A three-phase transformer core has three upright limbs, joined by a yoke above and one below. This part is the limb at either end of the row; one design serves both.
- Magnetic duty: 11 V per turn at 50 Hz, at no more than 1.7 T. Idle loss is limited by law, so joints and sheet must waste little.
- Yokes: their centrelines lie 275 mm above and below the limb's middle, and their inner edges 205 mm. They will be given the limb's cross-section.
- A coil on a stiff tube is lowered over the limb before the upper yoke is fitted. The tube is 145 x 245 mm inside, with corners of 52.5 mm radius. Leave at least 2 mm all round for tape and wedges.
- It stands in mineral oil up to 100 °C.
- 1200 a year.

At 11 V a turn and 1.7 T, the limb needs 11 / (4.44 x 50 x 1.7) = 0.0291 m² of steel. The task is to fit that into a tube with round corners.

The limb is stacked from 0.23 mm grain-oriented strip in six widths: 140, 130, 110, 90, 70 and 50 mm. The widest fills the middle 150 mm of the stack, and the others step out to 240 mm. This gives 305 cm², or 293 cm² of steel between the coatings, and 1.69 T. The widest packet alone would have only 210 cm². The steps stay 2.3 to 3.6 mm inside the tube's corners, and the flats 2.5 mm.

This steel carries flux well only along its grain, so the ends are cut at 45° and the flux turns the corner at the joint. The long edge, 690 mm on the widest strips, faces outward; the short one, 410 mm, faces the window. The cut is the mean line of a step lap: five sheets, each shifted 3 mm, bridge one another's joints.

CAD program (build123d, mm):

```python
"""Outer limb."""

from build123d import *

SQUEEZED = {2: 1.6, 3: 2.4, 4: 3.2, 5: 4, 8: 6, 10: 8}
BASE_H = 63
PAN_T = 6
FLOOR_Z = BASE_H + PAN_T
PACKETS = ((140, 150), (130, 182), (110, 210), (90, 224), (70, 234), (50, 240))  # strip width, stack over it
CORE_W = PACKETS[0][0]
WINDOW_H = 410
FOOT_T = 12
CRADLE_T = 5
PAD_T = 10
FOOT_Z = FLOOR_Z + SQUEEZED[PAD_T]
LOWER_YOKE_Z = FOOT_Z + FOOT_T + CRADLE_T + CORE_W / 2
UPPER_YOKE_Z = LOWER_YOKE_Z + CORE_W + WINDOW_H
CORE_Z = (LOWER_YOKE_Z + UPPER_YOKE_Z) / 2


def outline(points, plane=Plane.XZ):
    """A closed outline through (u, v) points; a third number rounds that corner."""
    with BuildSketch(plane) as sketch:
        with BuildLine():
            Polyline(*[p[:2] for p in points], close=True)
        make_face()
        for u, v, radius in [p for p in points if len(p) == 3]:
            fillet(sketch.vertices().sort_by_distance((u, v, 0))[0], radius)
    return sketch.sketch


def stacked(strip):
    """Packets of mitred strips along y; strip gives the outline from half the strip's width."""
    # Each mitre is the mean line of a step lap: five sheets, each 3 further on, bridge one another's joints
    with BuildPart() as part:
        for width, stack in PACKETS:
            extrude(outline(strip(width / 2)), stack / 2, both=True)
    return part.part


end = UPPER_YOKE_Z - CORE_Z

result = stacked(lambda h: [(h, -end - h), (h, end + h), (-h, end - h), (-h, h - end)])
```
